Close the right end of the cable tray that travels behind a laser cutter's beam.

Measure rearwards from the beam's rear face and upwards from the tray's underside. The tray is a 1.5 mm sheet steel trough, 280 deep, with walls up to 77 high. From 0 to 130 it is a lidded duct, 77 high, which must be shut against sparks. From 130 to 280 it is open, and a cable chain rolls in it. At the end of its travel the chain's loop swings out over your part and comes down to 40 above the underside. Six lines leave the duct here for a motor, a sensor and oil points: two of 7 mm, with 22 x 16 plugs already on, and four of 4 mm. Fitters reach in here. 200 a year.

One flat blank of 1.5 mm DC01 matches the tray's sheet, so the two weld well and are powder coated as one.

The outline is stepped. Over the duct it stands the full 77 high and 130 deep, and shuts the section but for the hole for the lines. Behind that it drops to a sill of 30, which leaves 10 under the chain's loop at its lowest; a full-height end would be struck. The sill still ties the trough's floor and walls together.

The lines leave through a 42 mm hole, centred 97 from the beam and 35 up, which lies wholly inside the duct. With a grommet in it, 38 remains, and the plug's diagonal is 27. The grommet alone would not keep sparks out: the six lines fill 127 of the bore's 1134 mm², and about 1000 would stay open. So the grommet's designer is asked for a plug of flame-retardant silicone foam to go with it, 40 across and 15 thick, with two holes of 7 and four of 4, each slit to the rim; it is pressed into the grommet round the lines once they are through. Corners have 4 mm radii and the cut edges are broken 0.3, because hands come here.

The model, in build123d:

```python
"""Tray end. Low where the X chain swings over it.

The beam's rear face is at y = -75, and rearwards is -y; the tray's underside is at z = 140.
"""

import math
from build123d import *

RIGHT = (1, 0, 0)
FRONT = (0, 1, 0)
UP = (0, 0, 1)
CUT = Mode.SUBTRACT


def facing(point, way):
    return Plane(point, z_dir=way).location


THIN = 1.5
EDGE_BREAK = 0.3  # on cut edges that a hand meets
FINGER_GAP = 25
BEAM = 150
TRAY_Y0 = -355
TRAY_Z0 = 140
TRAY_Z1 = 217
LID_Y0 = -205
PORT_D, PORT_Y, PORT_Z = 42, -172, 175


def rod(d, length, *starts, way=UP, mode=Mode.ADD):
    with Locations(*[facing(start, way) for start in starts or [(0, 0, 0)]]):
        Cylinder(d / 2, length, align=(Align.CENTER, Align.CENTER, Align.MIN), mode=mode)


def outline(points):
    """A sketch through corners (u, v) or (u, v, radius)."""
    if sum(a[0] * b[1] - b[0] * a[1] for a, b in zip(points, points[1:] + points[:1])) < 0:
        points = points[::-1]
    with BuildSketch() as sketch:
        Polygon(*[p[:2] for p in points], align=None)
        for radius in sorted({p[2] for p in points if len(p) > 2 and p[2]}):
            rounded = [p[:2] for p in points if p[2:] == (radius,)]
            fillet([v for v in sketch.vertices() if any(math.dist((v.X, v.Y), p) < 0.001 for p in rounded)], radius)
    return sketch.sketch


def prism(axis, start, end, *outlines, mode=Mode.ADD):
    """Extrudes outlines along an axis; they are drawn in (y, z), (x, z) or (x, y)."""
    plane, way = {"x": (Plane.YZ.offset(start), RIGHT), "y": (Plane.XZ.offset(-start), FRONT), "z": (Plane.XY.offset(start), UP)}[axis]
    extrude([plane * outline(points).face() for points in outlines], amount=end - start, dir=way, mode=mode)


def break_edges(sheet, size, over=FINGER_GAP):
    """Chamfers the cut edges of a sheet piece that are over so long, on both sides; a size of 0 leaves it as the laser cuts it."""
    if size:
        normals = {}
        for face in sheet.faces():
            for edge in face.edges().filter_by(lambda edge: max(edge.bounding_box().size) > over):
                normals.setdefault(edge, []).append(face.normal_at(edge @ 0.5))
        chamfer([edge for edge, sides in normals.items() if sides[0].get_angle(sides[-1]) > 45], size)


edge_break = EDGE_BREAK

sill = TRAY_Z0 + 30
with BuildPart() as end:
    prism("x", 0, THIN, [(TRAY_Y0, TRAY_Z0, 4), (-BEAM / 2, TRAY_Z0, 4), (-BEAM / 2, TRAY_Z1, 4), (LID_Y0, TRAY_Z1, 4), (LID_Y0, sill, 4), (TRAY_Y0, sill, 4)])
    rod(PORT_D, THIN, (0, PORT_Y, PORT_Z), way=RIGHT, mode=CUT)
    break_edges(end.part, edge_break)

result = end.part
```
